- Needed: the piece between the two roller rows of a self-aligning bearing that squares skewed rollers and centres two cages.
- Sizes are from the bearing's middle plane and axis.
- Inside it: a turning cylindrical land, 61.8 mm in diameter and 1.6 mm wide, centred on the middle plane.
- On each side: 18 rollers, 8 mm long, with flat ends about 10 mm across. Their centres are at radius 35.57 mm, 5.47 mm from the middle plane. Their axes lean 8.75°, with the ends at the middle plane further from the shaft.
- Round it: two cage collars of 77 mm bore, each reaching from 0.15 to about 1.6 mm from the middle plane.
- It must touch a skewed roller before that roller wedges, yet leave a straight one free.
- It carries no bearing load. Greased; 100,000 a year, as cheap as possible.

Nothing rolls on this ring, so unhardened sintered steel will do. It is pressed from powder, sintered and sized, and the section has no undercut.

The bore is 61.9 mm, which floats on the land with 0.1 mm of play. The outside is 76.8 mm and gives the collars 0.2 mm.

Both flanks slope at 8.75°, parallel to the rollers' inner ends, so the ring grows from 1.3 mm thick at the bore to 3.4 mm at the outside. The gap to a straight roller is 0.1 mm at the middle of its end. Because the flank is a cone and the end is flat, it closes to about 0.05 mm at the sides, and that is where a skewed roller touches first.

Each flank stops in a 0.3 mm flat at both edges, so the punches have no feather edge.

The part in CadQuery (millimetres):

```python
"""Guide ring."""

import cadquery as cq
from math import cos, radians, sin

LAND_D = 61.8  # between the inner raceways
ROLLER_L = 8
CONTACT = 8.75  # degrees that each row leans
SIN, COS = sin(radians(CONTACT)), cos(radians(CONTACT))
GUIDE_BORE = LAND_D + 0.1  # floats on the land
GUIDE_D = 76.8  # carries both cages
GUIDE_FLAT = 0.3  # at both edges of a flank, so that the punch has no feather edge
GUIDE_PLAY = 0.1  # to the middle of a roller's end, half that at its sides: it meets the ring before it wedges


def guide_flank():
    """The guide ring's upper flank, along the rollers' inner ends."""
    low, high = [(r, (r * SIN - ROLLER_L / 2 - GUIDE_PLAY) / COS) for r in (GUIDE_BORE / 2 + GUIDE_FLAT, GUIDE_D / 2 - GUIDE_FLAT)]
    return [(GUIDE_BORE / 2, low[1]), low, high, (GUIDE_D / 2, high[1])]


ring = (
    cq.Workplane("XZ")
    .polyline([(r, -z) for r, z in guide_flank()] + guide_flank()[::-1])
    .close()
    .revolve(360, (0, 0, 0), (0, 1, 0))
)

result = ring
```
